You are designing the wiping face of a window robot's pad. It cleans, and it also seals a suction chamber of about 2.8 kPa against the glass.

From the robot's centre, in mm: the body's edge is at ±120 both ways, and we want to wipe to within 15 of it. Two drive units come down to the glass at |x| from 73.4 outward, |y| up to 62. A sleeve 15.6 in diameter stands at each corner, at (±108, ±108). The chamber must stay open in the middle; above it a ridge, 93.2 x 171.2 inside, presses on the pad.

Behind your part lies an airtight sponge, which will be cut to your outline and sewn on. The pad gets soaked, dragged over dry glass and washed by the user. Plan for 50,000 a year.

Dirt and water have to go into the cloth while little air passes along it, so I use 2 mm microfibre. It is flat, and die cutting gives the whole outline in one stroke.

The outline is 220 mm square, which leaves 10 mm to the body's edge. Notches at x 70.5 mm and y ±66 mm clear the drives by 2.9 and 4 mm. Each corner is cut off between (110, 86) and (86, 110), about 6 mm clear of the sleeve; the price is an unwiped patch in the corners of a pane.

The opening is 92 x 170 mm, so its edge lies 0.6 mm inside the ridge, which then presses on the pad all round. What remains between opening and outside is 24.5 mm beside the drives and 25 mm at the ends. The air therefore meets much the same length of cloth along most of the opening's edge. Outer corners have a 3 mm radius, which is less likely to fray.

CAD program (FreeCAD, mm):

```python
"""Pad cloth. Microfibre face of the pad."""

import FreeCAD as App
import Part
from FreeCAD import Vector

PAD_HALF, PAD_NOTCH, PAD_CORNER, PAD_RADIUS, PAD_OPENING = 110, (70.5, 66), 196, 3, (92, 170, 10)
CLOTH = 2


def pads(width, length, radius, thick):
    box = Part.makeBox(width, length, thick, Vector(-width / 2, -length / 2, 0))
    return box.makeFillet(radius, upright(box))


def outline(points, radius, thick):
    """A polygon with round corners."""
    corners = [Vector(x, y, 0) for x, y in points]
    face = Part.Face(Part.makePolygon(corners + corners[:1]))
    solid = face.extrude(Vector(0, 0, thick))
    return solid.makeFillet(radius, upright(solid))


def upright(solid):
    return [e for e in solid.Edges if abs(e.Vertexes[0].Z - e.Vertexes[-1].Z) > 0.01]


def pad_points():
    """The pad's outline, notched for the drive units and cut off at the corner sleeves."""
    edge, cut, (x, y) = PAD_HALF, PAD_CORNER - PAD_HALF, PAD_NOTCH
    quarter = [(x, y), (edge, y), (edge, cut), (cut, edge)]
    half = quarter + [(-a, b) for a, b in quarter[::-1]]
    return half + [(-a, -b) for a, b in half]


thick = CLOTH

layer = outline(pad_points(), PAD_RADIUS, thick)
layer = layer.cut(pads(*PAD_OPENING, thick))

result = layer
Part.show(result)
```
